Design the shaft that carries both driven wheels and the gear of a small solar toy car. Positions are along the shaft from its middle, tail positive, in mm.

1. It turns in plastic grooves 1.4 wide: a nose seat from −16 to −9.8 and a tail wall from 14.9 to 16.
2. An acetal gear with a 2.7 long hub slides on from the tail and ends with its front face at −8.9. Its bore will be made to suit.
3. An ABS wheel adapter is pushed on each end by hand, with less than 45 N, until the shaft meets its floor at ±22. These bores will also suit the shaft.
4. Thrust toward the nose goes into the nose seat's inner face, with 0.3 play, and never through the gear's fit.
5. Loads: 3.85 N across the shaft at ±22.8 from each wheel, and 0.19 mN m of torque.
6. 300,000 a year, at toy cost.

Wire of 1.2 mm leaves 0.2 mm of play in the grooves. At the housing's end it bends to 3.85 N x 6.8 mm / 0.17 mm³ = 154 MPa, comfortable for C45. Wire of 1.0 mm would see about 267.

Turning would waste most of a 2.4 mm bar, so the shaft is cold headed from wire, then knurled and plated. Its length is 44 mm.

A collar, 2.4 across and 0.6 thick, has its face at −9.5, 0.3 from the nose seat. It needs 2.4 mm of wire, two diameters, which a single blow can upset. The gear stops against its other side, at −8.9.

The gear would otherwise have to be forced along some 28 mm of shaft. It therefore grips only a raised seat, 1.3 across and 2.2 long, and slides freely over the rest.

Both ends step down to tips 1.0 across and 2.2 long. The adapters pass over the wire and grip the tips alone, which keeps the hand's push short.

CAD program (build123d, mm):

```python
"""Drive shaft."""

from build123d import *

ROD = 1.2  # diameter of the wire
ROD_CHAMFER = 0.15
TIP_D, TIP_L, TIP_CONE = 1, 2.2, 0.2
DRIVE_SHAFT_L = 44
NOSE_SEAT_Y = -9.8
END_FLOAT = 0.3
COLLAR_D = 2.4
COLLAR_L = 0.6
GEAR_SEAT_D = 1.3
GEAR_SEAT_L = 2.2
COLLAR_Y = NOSE_SEAT_Y + END_FLOAT
GEAR_SEAT_Y = COLLAR_Y + COLLAR_L


def outline(plane, *corners):
    """A polygon on a plane; a corner with a third number is rounded to that radius."""
    with BuildSketch() as sketch:
        points = [c[:2] for c in corners]
        left_turning = sum(a[0] * b[1] - a[1] * b[0] for a, b in zip(points, points[1:] + points[:1])) > 0
        Polygon(*(points if left_turning else points[::-1]), align=None)
        for corner in corners:
            if len(corner) == 3:
                fillet(sketch.vertices().sort_by_distance((*corner[:2], 0))[0], corner[2])
    return plane * sketch.sketch


def axle_profile(length, *middle):
    """Points (r, z) of an axle from end to end: a tip on each, and these points between."""
    end, tip = length / 2, TIP_D / 2
    upper = [(ROD / 2, end - TIP_L - TIP_CONE), (tip, end - TIP_L), (tip, end - ROD_CHAMFER), (tip - ROD_CHAMFER, end), (0, end)]
    return [*[(r, -z) for r, z in reversed(upper)], *middle, *upper]


def drive_shaft_profile():
    collar, seat, seat_end = COLLAR_D / 2, GEAR_SEAT_D / 2, GEAR_SEAT_Y + GEAR_SEAT_L
    return axle_profile(DRIVE_SHAFT_L, (ROD / 2, COLLAR_Y), (collar, COLLAR_Y), (collar, GEAR_SEAT_Y), (seat, GEAR_SEAT_Y), (seat, seat_end), (ROD / 2, seat_end + TIP_CONE))


with BuildPart() as shaft:
    revolve(outline(Plane.XZ, *drive_shaft_profile()), Axis.Z)

result = shaft.part
```
